At each end of a lever drive, a 0.3 mm spring strip is held against a fixed ear. This piece presses it there, and its inner edge marks where the strip begins to bend.

x runs from the drive's middle, y up, depth inward from the outer face.
- Strip: front face at depth 3.8; ends at x 38.5, 16 mm high; bending starts at x 30.2.
- Main screw: M2.5 from the front at (33.6, 0), head 4.5 mm wide and 2.5 mm high, not to stand proud of the outer face.
- Bench screw: M2 from behind at (34.8, -4.4), which holds the drive together outside the frame.
- Dowel: 2 mm at (35, 4.4), fixed in this piece.
- In front: a lever's skin, back face at depth 1.5, moving by up to 0.07 mm.
- Strip load: 364 N along, 90 N across.
- 200 a year.

Only 2.3 mm lies between the strip and the moving skin. The clamp takes 2 mm of it and leaves a 0.3 mm gap, four times the skin's movement.

It is milled from 430 stainless, because the inner edge must be straight and square: it fixes the hinge's length. The piece runs from x 30.2 to 38.5 and covers the strip's full 16 mm height, so the whole end is pressed.

The main screw's head sits in a bore 5.2 mm wide and 0.8 mm deep. Its top is then 0.1 mm below the outer face, and 1.2 mm of steel remains under it.

The M2 thread goes right through the 2 mm, which leaves four pitches past the lead-in, enough to hold the drive together on the bench. The dowel is pressed into a hole reamed to size, and slides in the strip and the ear behind.

The part in build123d (millimetres):

```python
"""Anchor clamp."""

import math
from build123d import *

M2 = (2, 0.4, 1.6, 2.4)
M2_5 = (2.5, 0.45, 2.05, 2.9)
MOUTH = 0.3  # lead-in at tapped and reamed holes
DOWEL_D = 2
INSERT_R = 2.7
PLATE_T, SKIN_T = 3.8, 1.5
END_SCREW = 33.6
HEAD_BORE_D = 5.2
HEAD_SEAT = 2.6
STRIP_L = 77
STRIP_H = 16
ANCHOR = 30.2
SKIN_ROOM = 0.3
ANCHOR_SCREW = (34.8, -4.4)  # holds the clamp to the ear behind the strip while the drive is out of the frame
ANCHOR_DOWEL = (35, 4.4)
TIGHT_D = DOWEL_D


def mirrored(places):
    return [(x, -y) for x, y in places]


def drill_shape(d, depth, mouth=0, point=True):
    """The room that a drill leaves below z = 0, with a 90 degree mouth of that diameter."""
    rim = [(mouth / 2, 0), (d / 2, (d - mouth) / 2)] if mouth else [(d / 2, 0)]
    with BuildPart() as hole:
        with BuildSketch(Plane.XZ):
            Polygon((0, 0), *rim, (d / 2, -depth), (0, -depth - point * d / 2 * math.tan(math.radians(31))), align=None)
        revolve(axis=Axis.Z)
    return hole.part


def drill(plane, places, *sizes, **how):
    """Drills the piece that is being built, into the plane at those places."""
    add([plane * Pos(*place) * drill_shape(*sizes, **how) for place in places], mode=Mode.SUBTRACT)


def tapped(thread):
    return thread[0] + 2 * MOUTH


END_SCREWS = [(-END_SCREW, 0), (END_SCREW, 0)]
FACE = Plane.XY


def back(depth):
    """The plane at that depth below the drive's outer face, seen from behind; y is mirrored."""
    return Plane(origin=(0, 0, -depth), x_dir=(1, 0, 0), z_dir=(0, 0, -1))


def end_outline(x0, length, height):
    """What lies beyond x0 of a rounded plate of that length."""
    with BuildSketch() as s:
        RectangleRounded(length, height, INSERT_R)
        split(bisect_by=Plane.YZ.offset(x0))
    return s.sketch


with BuildPart() as clamp:
    extrude(FACE.offset(-PLATE_T) * end_outline(ANCHOR, STRIP_L, STRIP_H), amount=PLATE_T - SKIN_T - SKIN_ROOM)
    drill(FACE, END_SCREWS[1:], HEAD_BORE_D, HEAD_SEAT, point=False)
    drill(FACE, END_SCREWS[1:], M2_5[3], PLATE_T)
    drill(back(PLATE_T), mirrored([ANCHOR_SCREW]), M2[0], PLATE_T, tapped(M2))
    drill(back(PLATE_T), mirrored([ANCHOR_DOWEL]), TIGHT_D, PLATE_T, DOWEL_D + MOUTH)

result = clamp.part
```
